- Rear part of a mower's engine cover; it also carries the operator's panel.
- Datum: midway between two M6 nuts, 140 mm to each side, on an upright face that looks rearward.
- The cover's two sides lean inward. They are 416 mm apart at the tail's top and 556 mm apart from about 80 mm below it.
- The top's rear edge lies 60 mm behind and 191 mm above the datum. The top rises forward at 7.6°.
- The engine's key box ends 102 mm ahead of the datum; the tail must close toward it.
- Panel: stop button (40 mm head), power switch (19 mm) and voltmeter (28 mm), each for a 22 mm hole, with 27 mm nuts and up to 42 mm of depth behind.
- Load: a hard slap on the button, say 200 N.
- Rain, hosing and vibration.
- 300 a year.

Three straight bends make the whole tail from one sheet, so no press tool is needed. It is 1.5 mm DC01 steel, laser-cut and bent first at the skirt, then at the top's front and last at the top's rear. Were the front bend last, the long panel would run into the punch; in this order the 70 mm leg ends about 30 mm from the punch's middle plane and 155 mm above its tip, so a slim straight punch some 200 mm tall clears it and keeps the clamps above it.

The top is 416 mm wide and 138 mm long. At its front a 70 mm leg folds down toward the key box and stays about 12 mm clear of it. At its rear the panel folds down by 103°, so it leans in and faces slightly downward, which sheds rain. The panel widens from 416 to 555 mm over its first 82 mm to follow the leaning sides.

The lowest bend, 21° back, stands the 38 mm skirt upright against the nuts, with two 6.6 mm holes. The three 22.3 mm panel holes lie 58 mm below the top bend, 55 and 65 mm apart, with the stop button outermost. The tail is welded to both sides, which stiffens the panel against a slap, and is powder coated with them.

The model, in CadQuery:

```python
"""Cover tail, drawn with its top level: x runs rearward, y to the right, z up.

The origin is the middle of the top's front edge, on its underside. On the mower it lies 77 mm ahead of the brief's datum and 209 mm above it, and the top falls rearward at 7.6 degrees.
"""

from math import atan2, cos, degrees, dist, radians, sin
import cadquery as cq

SKIN, THIN, MEDIUM, PLATE, HEAVY = 1.5, 2, 3, 4, 6
RADIUS = {SKIN: 2, THIN: 2, MEDIUM: 3, PLATE: 5, HEAVY: 8}
CLEAR = {4: 4.5, 5: 5.5, 6: 6.6, 8: 9, 10: 11, 12: 13, 16: 16.5}  # clearance holes
WALL_Y = 272
WALL_OUT = WALL_Y + PLATE
TAIL_SCREW_Y = 140
COVER_Y, FACET = WALL_OUT + 2, 41
COVER_APEX = (-79, 508)
COVER_REAR = (416, 442)
TAIL_RISE = 81
TAIL_FROM = 372
TAIL_TO = 518
TAIL_BACK = 174
TAIL_SKIRT = 38
PANEL_HOLES = (100, 45, -20)  # stop button, power switch, voltmeter


def heading(a, b):
    return degrees(atan2(b[1] - a[1], b[0] - a[0]))


SIDES = (-1, 1)


def leg(plane, a, b, angle, t):
    """The edge a-b of a sheet that lies on plane, to the right of a-b; its bend axis's height above it; and the plane of the leg beyond."""
    start, end = plane.toWorldCoords(a), plane.toWorldCoords(b)
    edge = cq.Plane(start, end - start, plane.zDir)
    height = t + RADIUS[t] if angle > 0 else -RADIUS[t]
    hinge = cq.Plane(edge.toWorldCoords((0, 0, height)), edge.xDir, edge.zDir)
    bent = hinge.rotated((angle, 0, 0))
    return edge, height, cq.Plane(bent.toWorldCoords((0, 0, -height)), bent.xDir, bent.zDir)


def flange(plane, a, b, angle, t, *corners, r=0):
    """A leg bent up (or down, if the angle is negative) from the edge a-b. corners: its outline from b round to a, along and away from the bend. r rounds its far corners."""
    edge, height, beyond = leg(plane, a, b, angle, t)
    length = dist(a, b)
    axis = [(0, height), (1, height)] if angle > 0 else [(1, height), (0, height)]
    bend = (
        cq.Workplane(cq.Plane(edge.origin, edge.xDir, edge.yDir * -1))
        .rect(length, t, centered=False)
        .revolve(abs(angle), *axis)
    )
    sheet = cq.Workplane(beyond).polyline([(0, 0), (length, 0), *corners]).close().extrude(t)
    if r:
        sheet = (
            sheet.faces(cq.selectors.DirectionMinMaxSelector(beyond.yDir))
            .edges(cq.selectors.ParallelDirSelector(beyond.zDir))
            .fillet(r)
        )
    return bend.union(sheet)


def drills(plane, spots, d, t):
    """Holes through one wall only."""
    return cq.Workplane(plane).pushPoints(spots).circle(d / 2).extrude(t)


CASE_BEND = RADIUS[SKIN] + SKIN
REAR_SLOPE = heading(COVER_APEX, COVER_REAR)


def slant(rise):
    """How far up a facet lies a point that stands this high above its crease."""
    return (rise - RADIUS[SKIN] * sin(radians(FACET))) / cos(radians(FACET))


def half_width(rise):
    """Of a panel that fits between the facets at this height."""
    return COVER_Y - RADIUS[SKIN] * (1 - cos(radians(FACET))) - slant(rise) * sin(radians(FACET))


TAIL_HALF, TAIL_L = half_width(TAIL_RISE), TAIL_TO - TAIL_FROM - 2 * CASE_BEND - 1
BACK_ANGLE, BACK_HALF = 103, COVER_Y - 0.7
TOP = cq.Plane.XY()
BACK_BEND = (TOP, (TAIL_L, TAIL_HALF), (TAIL_L, -TAIL_HALF), -BACK_ANGLE, SKIN)
BACK = leg(*BACK_BEND)[2]
SKIRT_BEND = (BACK, (TAIL_HALF - BACK_HALF, TAIL_BACK), (TAIL_HALF + BACK_HALF, TAIL_BACK), BACK_ANGLE - REAR_SLOPE - 90, SKIN)
SKIRT = leg(*SKIRT_BEND)[2]
SKIRT_SCREW = 24
PANEL_SPOTS = [(TAIL_HALF - y, 58) for y in PANEL_HOLES]
SKIRT_SPOTS = [(BACK_HALF + side * TAIL_SCREW_Y, SKIRT_SCREW) for side in SIDES]

left, right, flare = TAIL_HALF - BACK_HALF, TAIL_HALF + BACK_HALF, TAIL_RISE + 1
result = (
    cq.Workplane("XY")
    .box(TAIL_L, 2 * TAIL_HALF, SKIN, centered=(False, True, False))
    .union(flange(TOP, (0, -TAIL_HALF), (0, TAIL_HALF), -90, SKIN, (2 * TAIL_HALF, 70), (0, 70), r=3))
    .union(flange(*BACK_BEND, (right, flare), (right, TAIL_BACK), (left, TAIL_BACK), (left, flare)))
    .union(flange(*SKIRT_BEND, (2 * BACK_HALF, TAIL_SKIRT), (0, TAIL_SKIRT), r=3))
    .cut(drills(BACK, PANEL_SPOTS, 22.3, SKIN))
    .cut(drills(SKIRT, SKIRT_SPOTS, CLEAR[6], SKIN))
)
```
